This block raises and lowers the torch unit of a welding crawler; it joins a ball nut, a linear guide and the unit's box, and 200 are needed a year. Take the lift screw's axis at the guide block's mid-height as datum: the guide block's face is 14 mm behind, with M3 threads 3.5 mm deep on a 20 mm square, and the box's back is 21 mm in front, with M4 holes 3.5 mm down and 3 mm pin holes 13.5 mm down, both on the axis and 19 mm to the left; the pin hole on the axis is a slot, 4.5 mm long, that points at the other. The nut has a 14 × 12 mm body and four M3 holes on a 21 mm circle, 30° to either side of the line from front to back; walls stand 17 mm to the right and 25 mm to the left, end buffers are 96 mm apart for at least 55 mm of travel, and the torch may push 113 N up or down, 137 mm in front of the axis.

A solid 6061 block, 35 × 40 × 36 mm, milled and anodised, ties the three together without a joint. Its 36 mm height leaves 60 mm of travel between the buffers.

The nut drops into a 14 mm bore from the top, and a 9 mm hole lets the 8 mm screw through. Four long M3 screws pass from the front to the guide block, with their heads sunk 8 mm so that the box lies flat. They run beside the nut with 1.3 mm of metal between, the thinnest place in the block.

The box sits on two M4 threads and two 3 mm dowels. The torch's push bends that joint with 113 × 116 = 13 N m. The screws stand at least 17.5 mm from the edge it tips on, so each carries about 375 N, in threads 9 mm deep.

The model, in build123d:

```python
"""Lift carriage.

The origin lies on the lift screw's axis, 81 mm below the brief's datum. X points to the front, Z up, and Y to the right as seen from the front.
"""

from math import cos, radians, sin
from build123d import *

PITCH = {3: 0.5, 4: 0.7, 5: 0.8, 6: 1, 8: 1.25, 10: 1.5, 12: 1.75}
CLEARANCE = {3: 3.4, 4: 4.5, 5: 5.5, 6: 6.6, 8: 9}
COUNTERBORE = {3: 6, 4: 7.5, 5: 9.5, 6: 11, 8: 14}
LEAD_IN, PRESS = 0.5, 0.02  # chamfer of a seat; undersize of a bore that holds a dowel
SCREW_D = 8
NUT_D = 14
NUT_L = 12
NUT_SCREWS = [(10.5 * cos(radians(a)), 10.5 * sin(radians(a))) for a in (60, 120, 240, 300)]
LIFT_RAIL_X = -27
RAIL_12 = dict(w=12, h=8, length=110, pitch=25, holes=4, seat=3.5, block=(27, 45.4, 13, 3), steel=32.4, screws=(20, 20), thread=3.5)  # MGN12H bears 36 N m of pitch; the torch's push gives 15.5
LIFT_BLOCK_Z = 81
CARRIAGE_X, CARRIAGE_Y, CARRIAGE_Z = (LIFT_RAIL_X + RAIL_12["block"][2], 21), (-24, 16), (60, 96)
WEAVE_Z = 77.5
BOX_SCREWS_Y, BOX_DOWEL_DROP = (-19, 0), 10
FACING = {"+Z": (0, 0, 0), "-Z": (180, 0, 0), "+X": (0, 90, 0), "-X": (0, -90, 0), "+Y": (-90, 0, 0), "-Y": (90, 0, 0)}
DOWN = (Align.CENTER, Align.CENTER, Align.MAX)


def on(face, level, points=((0, 0),)):
    """Places on the face that looks that way; each point gives the other two coordinates."""
    k = "XYZ".index(face[1])
    return [Location((*p[:k], level, *p[k:]), FACING[face]) for p in points]


def square(w, h=None, centre=(0, 0)):
    return [(centre[0] + sx * w / 2, centre[1] + sy * (h or w) / 2) for sx in (-1, 1) for sy in (-1, 1)]


def block(x0, x1, y0, y1, z0, z1, mode=Mode.ADD):
    with Locations((x0, y0, z0)):
        Box(x1 - x0, y1 - y0, z1 - z0, align=Align.MIN, mode=mode)


def drill(places, d, depth):
    with Locations(*places):
        Cylinder(d / 2, depth, align=DOWN, mode=Mode.SUBTRACT)


def sink(places, d, small):
    with Locations(*places):
        Cone(small / 2, d / 2, (d - small) / 2, align=DOWN, mode=Mode.SUBTRACT)


def tap(places, size, depth):
    """A blind thread, with its core drilled three pitches deeper."""
    drill(places, size, depth)
    drill(places, size - PITCH[size], depth + 3 * PITCH[size])


def seat(places, d, depth, lead_in=LEAD_IN):
    drill(places, d, depth)
    sink(places, d + 2 * lead_in, d)


def counterbore(places, size, depth, head):
    drill(places, CLEARANCE[size], depth)
    drill(places, COUNTERBORE[size], head)


LIFT_BLOCK_SCREWS, LIFT_BLOCK_GRIP = square(*RAIL_12["screws"], centre=(0, LIFT_BLOCK_Z)), 27
CARRIAGE_DOWELS = [(y, WEAVE_Z - BOX_DOWEL_DROP) for y in BOX_SCREWS_Y]

depth, top = CARRIAGE_X[1] - CARRIAGE_X[0], CARRIAGE_Z[1]
with BuildPart() as carriage:
    block(*CARRIAGE_X, *CARRIAGE_Y, *CARRIAGE_Z)
    seat(on("+Z", top), NUT_D, NUT_L + 1)
    drill(on("+Z", top), SCREW_D + 1, top - CARRIAGE_Z[0])
    tap(on("+Z", top, [(y, x) for x, y in NUT_SCREWS]), 3, 6)
    counterbore(on("+X", CARRIAGE_X[1], LIFT_BLOCK_SCREWS), 3, depth, depth - LIFT_BLOCK_GRIP)
    tap(on("+X", CARRIAGE_X[1], [(y, WEAVE_Z) for y in BOX_SCREWS_Y]), 4, 9)
    seat(on("+X", CARRIAGE_X[1], CARRIAGE_DOWELS), 3 - PRESS, 7, 0.3)

result = carriage.part
```
